Users vacuum a chiller's condenser every month, so the grille before it must come off by hand, pass about 0.05 m³/s of room air and keep out a 12 mm test finger. With x from the centre line, y back from the cabinet's front face and z up from the bench, it fits between walls at x ±78, under a 1 mm panel flange (underside z 311) with two 17 × 1.6 mm slots at x ±45, y 11, and over a chassis floor (top z 17.5) that is flat from y 9 outside x ±72. Two 10 mm magnets face it at x ±45, y 1, z 28; the condenser starts at y 10, as do the seals beside it, above z 25, the chassis must earth it, and 400 are needed a year.

The grille has to let go without tools, yet guard the opening. I make it a shallow pan, 155 × 295.5 mm with a 6.5 mm rim, from 1 mm DC01 steel, which the magnets can hold. It is turret punched, folded and powder coated.

The 162 openings are 9.5 mm square, so a 12 mm finger stays out, and one square tool punches them all. At 12.8 mm pitch the webs are 3.3 mm, over three times the thickness. The open area is 162 × 90.25 mm² = 146 cm², so the air passes at 0.05 / 0.0146 = 3.4 m/s. The lowest 29 mm stay solid for the magnets.

Two tabs, 16 mm wide, reach 6 mm up through the panel's slots. Two toes run back to y 16 and stand on 7 mm of chassis floor. Their bare edges touch it, but can't be relied on to earth the grille: only its weight, about 3 N, presses them down, and the magnets can hold it up by the 0.5 mm of play under the panel's flange. So a 300 mm earth lead joins the grille to the chassis. It is held by an M4 × 8 clinch stud, pressed into a 4 mm hole at x 0, z 88, where the openings leave room. The stud goes in before the powder coat, with its thread masked. It stands 7 mm proud of the sheet, enough for ring terminal, toothed washer and nut, and ends 2 mm short of the condenser. For the lead's other end I ask the chassis designer for an M4 × 10 clinch stud, upright in the floor at x 0, y 18, between the condenser's side plates and 12 mm before its fins. The lead stays on while the grille is laid aside. Pulled forward at the bottom, it leaves magnets and floor, then drops out of its slots.

CAD program (build123d, mm):

```python
"""Front grille. To clean the fins, its lower edge is pulled off the magnets; it then drops out of its slots."""

from build123d import *

X = Vector(1, 0, 0)
Z = Vector(0, 0, 1)
UP = (Align.CENTER, Align.CENTER, Align.MIN)
SIDES = (-1, 1)
T, CHASSIS_T = 1, 1.5  # panels and chassis, each bent to an inside radius of its thickness
FOOT_H = 15
SEAM, SEAM_X, SEAM_Z = 0.5, 78, 311
PANEL_X = SEAM_X - SEAM
GRILLE_RIM, TAB_IN, TAB_W, TAB_H = 6.5, 11, 16, 7
FRONT_FIX = 45
TOE_L = 16
TOE_H = 7
STUD_D, STUD_Z = 4, 88  # hole for the M4 clinch stud that takes the earth lead
VENT = 9.5
VENT_PITCH = 12.8
FRONT_VENT_Z = 164.5
FRONT_VENTS = [".#.####.#.", "##########", ".########.", *["##########"] * 10,
               "##...#####", "#.########", "#.#....#..", "#.##.#.#.#", "##...#...#", ".#########"]
BASE_Z = FOOT_H + T
FLOOR_Z = BASE_Z + CHASSIS_T


def folded(points, way, length, t=T, radius=None):
    """Sheet bent at each corner of a line through its middle, and run out along way."""
    plane = Plane(points[0], z_dir=way)
    with BuildPart() as sheet:
        with BuildSketch(plane):
            with BuildLine():
                FilletPolyline(*[plane.to_local_coords(Vector(p)) for p in points], radius=radius or 1.5 * t)
            trace(line_width=t)
        extrude(amount=length, dir=way)
    return sheet.part


def vents(rows, z):
    """Middles of the square vents, as (across, up)."""
    return [((c - (len(row) - 1) / 2) * VENT_PITCH, z - (r - (len(rows) - 1) / 2) * VENT_PITCH)
            for r, row in enumerate(rows) for c, mark in enumerate(row) if mark == "#"]


def make_grille(width, top, fix, holes, sole):
    """A shallow pan with its face on y = 0 and two tabs that hook in above."""
    half, y, low, high = width / 2 - SEAM, T / 2, FOOT_H + T / 2, top - SEAM - T / 2
    with BuildPart() as grille:
        add(folded([(2 * T - half, *p) for p in ((sole, low), (y, low), (y, high), (GRILLE_RIM, high))], X, 2 * half - 4 * T))
        add(folded([(s * (half - y), d, FLOOR_Z) for s, d in ((-1, GRILLE_RIM), (-1, y), (1, y), (1, GRILLE_RIM))], Z, high - 1.5 * T - FLOOR_Z))
        for x in (-fix - TAB_W / 2, fix - TAB_W / 2):
            add(folded([(x, GRILLE_RIM, high), (x, TAB_IN, high), (x, TAB_IN, high + TAB_H)], X, TAB_W))
        with Locations(*[(u, y, z) for u, z in holes]):
            Box(VENT, 2 * T, VENT, mode=Mode.SUBTRACT)
    return grille.part


with BuildPart() as grille:
    add(make_grille(2 * SEAM_X, SEAM_Z, FRONT_FIX, vents(FRONT_VENTS, FRONT_VENT_Z), GRILLE_RIM))
    with Locations(*[(s * (PANEL_X - T / 2), (GRILLE_RIM + TOE_L) / 2, FLOOR_Z) for s in SIDES]):
        Box(T, TOE_L - GRILLE_RIM, TOE_H, align=UP)
    with Locations((0, 0, STUD_Z)):  # the stud's head fills it, flush with the face
        Cylinder(STUD_D / 2, 4 * T, rotation=(90, 0, 0), mode=Mode.SUBTRACT)

result = grille.part
```
